Each of a bait boat's two propeller shafts, 4 mm in diameter, passes from the lake into the dry hull through this tube, which holds two 4 x 8 x 8 mm bushes and, outside each, a 4 x 8 x 2 mm lip seal. Taking the wet face of the hull's 3 mm bulkhead as datum, the propeller's thrust washer runs 47 mm aft of it and the coupling's washer 33 mm ahead; the bulkhead has an 11.2 mm hole and a saddle of the same bore supports the tube 26 mm ahead of the datum. The shaft turns at 5,500 rpm and pushes with about 4 N either way, under some 60 mm of fresh water, and 6,000 tubes are needed a year.

Both bushes must line up on one axis, and the tube stands in water, so it is turned from brass, which cuts cleanly and doesn't rust. It is 80 mm long, from one thrust washer to the other.

The forward 33 mm is turned to 11 mm, which leaves 0.1 mm all round in the bulkhead's hole for adhesive. The aft 47 mm stays at 14 mm. The step between them seats on the bulkhead's wet face, sets the depth and carries ahead thrust into the hull without relying on the bond.

Each end has a seat 8 mm in diameter and 10 mm deep for one bush and one seal. The bushes' middles then lie 68 mm apart, which steadies the overhung propeller. Between the seats the bore is 6 mm, leaving 1 mm round the shaft for grease. Small chamfers lead the bushes and seals in.

The part in FreeCAD (millimetres):

```python
"""Shaft tube. z runs forward from its aft end; the bulkhead's wet face lies at z 47.

PROP_START, TUBE_START, TUBE_END and BULKHEAD count forward along the shaft from a point 74 mm aft of that face.
"""

import FreeCAD as App
import Part
from FreeCAD import Vector

PROP_START = 11.8
HUB_L = 14
THRUST_T = 1
END_FLOAT = 0.2
TUBE_START = PROP_START + HUB_L + THRUST_T + END_FLOAT
TUBE_D = 14
TUBE_BORE = 6
TUBE_L = 80
SPIGOT_D = 11
TUBE_END = TUBE_START + TUBE_L
BUSH_D, BUSH_L, LIP_SEAL_L = 8, 8, 2  # ISO 2795 bush 4 x 8 x 8
BULKHEAD = 74
SPIGOT_L = TUBE_END - BULKHEAD

shoulder = TUBE_L - SPIGOT_L
tube = Part.makeCylinder(TUBE_D / 2, shoulder)
tube = tube.makeChamfer(0.5, [e for e in tube.Edges if e.CenterOfMass.z < 0.01])
spigot = Part.makeCylinder(SPIGOT_D / 2, SPIGOT_L, Vector(0, 0, shoulder))
tube = tube.fuse(spigot).removeSplitter()

# a seat for a bush and a lip seal at each end; the bore between them is packed with waterproof grease
seat_l = BUSH_L + LIP_SEAL_L
tube = tube.cut(Part.makeCylinder(TUBE_BORE / 2, TUBE_L))
tube = tube.cut(Part.makeCylinder(BUSH_D / 2, seat_l, Vector(0, 0, TUBE_L - seat_l)))
tube = tube.cut(Part.makeCylinder(BUSH_D / 2, seat_l))

circles = [e for e in tube.Edges if isinstance(e.Curve, Part.Circle)]
aft = [e for e in circles if e.CenterOfMass.z < 0.01 and abs(e.Curve.Radius - BUSH_D / 2) < 0.01]
forward = [e for e in circles if e.CenterOfMass.z > TUBE_L - 0.01]
tube = tube.makeChamfer(0.3, aft + forward)

result = tube
Part.show(result)
```
